Job: the upright pivot of a mower's caster, which also reports when the mower is lifted. Heights are from the top of the plastic fork.

The fork has a round 8 mm seat, 12 mm deep, and the stem must never work loose in it. On the ground the stem carries up to 95 N from a wheel that trails 18 mm behind it. It passes this load to the foot of a plastic bush at +2.5 mm. The bush reaches to +20.5 mm, with a bore of 8.2 mm at its top. When the mower is raised, the stem slides down 10 mm in the bush and must stop there. A magnet, 5 mm across and 3 mm thick, sits in its upper end with its face at +35.5 mm. A rubber cap closes the space at +37 mm. Wet, dirty, no lubricant. We need 40,000 a year.

A slim stepped pin in tens of thousands is work for cold heading, and stainless 304 stands the wet. The collar is upset from the wire, 12 mm across and 2.5 mm high, so it rests on the fork and meets the bush. Below it a knurled shank of 8.08 mm is pressed into the fork.

The trailing wheel bends the stem with 95 N x 18 mm = 1.7 N m. At 7.96 mm diameter that gives about 35 MPa, so strength isn't the limit. The sliding length is ground, because it runs dry in plastic.

A groove 7 mm in diameter starts at 30.5 mm, 10 mm above the bush, and takes a retaining clip that ends the drop. The clip goes on after the stem has been pushed up through the bush. The magnet's pocket is 5.1 mm wide and 3 mm deep, and its floor stays 1 mm above the groove.

The model, in CadQuery:

```python
"""Caster stem."""

import cadquery as cq

SHAFT_D = 12
FORK_TOP = 89
AXLE_D = 8
STEM_TIGHT = 0.08
CLIP_D, CLIP_GROOVE = 7, 0.95  # DIN 6799 7
TOWER_Z = (91.5, 113.5)
BUSH_Z = (TOWER_Z[0], 109.5)
CASTER_DROP = 10
STEM_PLAY = 0.04
STEM_TOP = 124.5
STEM_CLIP_Z = BUSH_Z[1] + CASTER_DROP
LIFT_MAGNET_SIZE = (5, 3)  # 19 mT at its Hall switch on the ground, 2 mT dropped


def turned(*profile):
    """Points of radius and height, revolved about Z."""
    return cq.Workplane("XZ").polyline(profile).close().revolve(360, (0, 0, 0), (0, 1, 0))


def stem_profile():
    knurl, r, collar = (AXLE_D + STEM_TIGHT) / 2, (AXLE_D - STEM_PLAY) / 2, SHAFT_D / 2
    seat, clip, top = (z - FORK_TOP for z in (BUSH_Z[0], STEM_CLIP_Z, STEM_TOP))
    pocket, depth = LIFT_MAGNET_SIZE[0] / 2 + 0.05, LIFT_MAGNET_SIZE[1]
    groove = [(r, clip), (CLIP_D / 2, clip), (CLIP_D / 2, clip + CLIP_GROOVE), (r, clip + CLIP_GROOVE)]
    return [(0, -12), (knurl - 0.5, -12), (knurl, -11), (knurl, 0), (collar - 0.3, 0), (collar, 0.3), (collar, seat - 0.5), (collar - 0.4, seat), (r, seat), *groove,
            (r, top - 0.5), (r - 0.5, top), (pocket, top), (pocket, top - depth), (0, top - depth)]


stem = turned(*stem_profile())

result = stem
```
